- With this the user pulls a spring-loaded lock pin outward by 20 mm, to free a carrier's turning deck.
- Datum: the outer end face of the pin, on its axis. The pin is 22.2 mm round, horizontal, and has an M8 thread in its end. It is free to turn.
- The deck's skirt ends 13.4 mm above the axis, and the raised tread on its face is 1 mm inboard of the datum.
- Behind the datum, below the skirt, there is about 59 mm of free depth.
- Pull: 50 N from the spring; allow 300 N for a jammed pin.
- Used in work gloves, in rain and mud. It sits at the deck's edge, where people and doorposts pass.
- 150 a year.

People walk past this edge, so the handle should stand out as little as possible. It is a flat T-bar, 7.94 mm thick, screwed across the pin's end. A bow or knob would stick out further.

It is 110 mm long, which leaves 44 mm on each side of the pin, room for two fingers. At 24 mm high it stays 1.4 mm below the skirt, and the fingers close round it from underneath. If the pin turns, the bar passes in front of the skirt with 1 mm to spare and does not jam.

A jammed pull of 300 N, half on each wing, bends it by less than 7 N m, so strength is no concern. The plate is laser-cut with full round ends. Cutting leaves the edges of both faces square, too sharp for fingers that pull 300 N and for people who brush past, so they are then rounded to 1 mm all round. One countersunk M8 screw holds it, and its head lies flush, so the screw catches no clothing. The wings still can: they are open at the ends and below, and a strap that hooks behind one frees the deck with a pull of about 50 N. Loose straps must be kept clear of this edge.

The model, in FreeCAD:

```python
"""Lock handle. A T-bar below the skirt, with two fingers' room on each side of the pin."""

import FreeCAD as App
import Part
from FreeCAD import Vector

CLEAR = {3: 3.4, 4: 4.5, 5: 5.5, 6: 6.6, 8: 9, 10: 11, 12: 13.5, 16: 17, 20: 21}
SUNK = 2.24  # head of an ISO 10642 screw, in diameters
HANDLE_T, HANDLE_L, HANDLE_H = 7.94, 110, 24
EDGE_R = 1  # rounded after cutting, for the fingers and for people who brush past


def countersinks(shape, points, size, top, depth):
    r, head_r = CLEAR[size] / 2, SUNK * size / 2
    sink = head_r - r  # 90 degree head
    for x, y in points:
        shape = shape.cut(Part.makeCylinder(r, depth, Vector(x, y, top - depth)))
        shape = shape.cut(Part.makeCone(r, head_r, sink, Vector(x, y, top - sink)))
    return shape


O = [(0, 0)]

r = HANDLE_H / 2
x = HANDLE_L / 2 - r
outline = Part.Wire([
    Part.LineSegment(Vector(-x, -r, 0), Vector(x, -r, 0)).toShape(),
    Part.Arc(Vector(x, -r, 0), Vector(x + r, 0, 0), Vector(x, r, 0)).toShape(),
    Part.LineSegment(Vector(x, r, 0), Vector(-x, r, 0)).toShape(),
    Part.Arc(Vector(-x, r, 0), Vector(-x - r, 0, 0), Vector(-x, -r, 0)).toShape(),
])
part = Part.Face(outline).extrude(Vector(0, 0, HANDLE_T))
rims = [e for e in part.Edges if abs(e.Vertexes[0].Z - e.Vertexes[-1].Z) < 1e-6]
part = part.makeFillet(EDGE_R, rims)
part = countersinks(part, O, 8, HANDLE_T, HANDLE_T)

result = part
Part.show(result)
```
